- Hangs seven gas-catching tiers from the cold tip of a cryopump and leads their heat up to it: 1 W in all, for about 1 K.
- Datum: the seat on the tip, on top of its 0.2 mm indium foil, on the vertical axis. The tip is a 44 mm disc, 7.5 mm thick, with four M3 threads on a 36 mm circle, at 45° to the line between the tier tabs.
- A cap lies on top, under the same screws.
- Each tier has two upright tabs, 24 mm wide, inner faces 53 mm apart. Each tab takes one 2.5 mm rivet, 6 mm off its middle, on opposite sides. The top rivets are 21 mm below the datum, the others follow every 13.5 mm.
- Other screw heads begin 124 mm below the datum.
- High vacuum at 10 to 20 K; regeneration brings melt water and up to 65 °C.
- 300 a year.

The carrier is first a heat path, so it is OFHC copper. One strip, 36 x 1.5 mm, is bent to an upside-down U, and no joint interrupts the way from a tier's rivet to the tip.

The two legs have 2 x 36 x 1.5 = 108 mm² of copper. At a cautious 1,000 W/mK, 1 W over 100 mm costs 0.1 / (1,000 x 0.000108) = 0.9 K.

The U is 53 mm wide outside, to meet the tabs. Inside it is 50 mm, which clears the 44 mm tip by 3 mm on each side. The legs are 108 mm long, so 6 mm of copper remains below the centre of the lowest rivet hole, and the end stays 16 mm above the screw heads.

Rivet holes are 2.7 mm and screw holes 3.4 mm. They are drilled in a jig after bending, so the bend's tolerance doesn't shift the tiers. Nickel plating protects the copper from melt water.

The part in build123d (millimetres):

```python
"""Array carrier."""

from math import cos, radians, sin
from build123d import *

CLEAR = {3: 3.4, 4: 4.5, 5: 5.5, 6: 6.6}
FOIL = 0.2


def on_circle(d, count, start=0):
    angles = [radians(start + 360 * i / count) for i in range(count)]
    return [(d / 2 * cos(a), d / 2 * sin(a)) for a in angles]


AXIS_Z = 86
CASE_TOP = 44
SPIGOT_L = 8
THROW = 12.5
CAM_LEAD = 30
CRANK_AT = (-THROW * cos(radians(CAM_LEAD)), THROW * sin(radians(CAM_LEAD)))
RISE = THROW + CRANK_AT[0]
PLATE_Z = AXIS_Z + CASE_TOP
PLATE_T = 30
END_GAP = 1
WARM_Z = PLATE_Z + PLATE_T
CAP_Z = WARM_Z + SPIGOT_L + END_GAP + RISE
CAP_BAND = 10
SEAL_1_L = 4
LARGE_Z = CAP_Z + CAP_BAND + SEAL_1_L
LARGE_L = 121
STAGE_GAP = 0.8
SMALL_Z = LARGE_Z + LARGE_L + STAGE_GAP
SMALL_L = 125
COLD_HEAD = 6
ROOF_2 = round(SMALL_Z + SMALL_L + COLD_HEAD + 2 * THROW - RISE + END_GAP, 2)
STATION_2_T = 8
ARRAY_SCREWS = on_circle(36, 4, 45)
COPPER_T = 1.5
TIERS = 7
TIER_PITCH = 13.5
TIER_TOP = 454
CARRIER_Z, CARRIER_HALF, CARRIER_W, CARRIER_L = ROOF_2 + STATION_2_T + FOIL, 26.5, 36, 108
RIVET_D = 2.5
RIVET_Y = 6
RIVET_DROP = 5
TIER_Z = [TIER_TOP - i * TIER_PITCH for i in range(TIERS)]


def rod(d, start, end, at=((0, 0),), mode=Mode.ADD):
    with Locations(*[(x, y, (start + end) / 2) for x, y in at]):
        Cylinder(d / 2, abs(end - start), mode=mode)


def bore(d, start, end, at=((0, 0),)):
    rod(d, start, end, at, Mode.SUBTRACT)


def drilled(d, depth, mouths, way):
    with Locations(*[Plane(mouth, z_dir=way) for mouth in mouths]):
        Cylinder(d / 2, depth, align=(Align.CENTER, Align.CENTER, Align.MIN), mode=Mode.SUBTRACT)


with BuildPart() as carrier:
    with BuildSketch(Plane.XZ):
        with Locations((0, -CARRIER_L)):
            RectangleRounded(2 * CARRIER_HALF, 2 * (CARRIER_L + COPPER_T), 2 * COPPER_T)
            RectangleRounded(2 * (CARRIER_HALF - COPPER_T), 2 * CARRIER_L, COPPER_T, mode=Mode.SUBTRACT)
    extrude(amount=CARRIER_W / 2, both=True)
    split(bisect_by=Plane.XY.offset(-CARRIER_L))
    bore(CLEAR[3], 0, COPPER_T, ARRAY_SCREWS)
    for s in 1, -1:
        drilled(RIVET_D + 0.2, CARRIER_HALF, [(0, s * RIVET_Y, z - RIVET_DROP - CARRIER_Z) for z in TIER_Z], (s, 0, 0))

result = carrier.part
```
